- 20,000 a year, one per gas spring.
- Job: hold the base plug in the cylinder against the gas, and come out by hand once the gas is vented.
- Cylinder: 15 mm bore in a 19 mm body. A groove for the ring will be cut to suit, centred 2.8 mm above the base; at least 1.4 mm of wall must remain behind it.
- Plug: 14.95 mm flange, with a seat cut to suit the ring and a collar that stops the ring closing under load.
- Way in: with the plug pushed aside, the ring passes along a gap between the 15 mm bore and a 12.5 mm spigot.
- Load: 9.8 kN along the axis, pulsating with each press stroke.
- Oily, up to 70 °C.

Round wire needs no stamping tool and sits in a round groove without a sharp corner. The gap beside the spigot is 1.25 mm wide, so 1 mm stock wire passes. Half sunk in the bore, it needs a groove 0.5 mm deep and leaves 1.5 mm of wall.

The wire's centreline is 15 mm across and covers 330°. Its shear section is π x 15 x 1 x 330/360 = 43 mm², so 9.8 kN gives about 226 MPa.

To enter the bore the ring must close by 1 mm in diameter, which takes 3.1 mm of its circumference. The 30° opening is 3.9 mm at the centreline, so the ends do not meet. Closing strains the wire's surface by about 0.5%, or some 1,000 MPa, which calls for spring steel. The wire is bent round a mandrel, slightly more open than it sits, so that it springs into the groove.

CAD program (build123d, mm):

```python
"""Retaining ring, centred on z = 0, which lies 2.8 mm above the cylinder's base."""

from build123d import *

BORE_D = 15
WIRE_D = 1
RING_D = BORE_D
RING_ARC = 330

with BuildPart() as ring:
    with BuildSketch(Plane.XZ), Locations((RING_D / 2, 0)):
        Circle(WIRE_D / 2)
    revolve(axis=Axis.Z, revolution_arc=RING_ARC)

result = ring.part
```
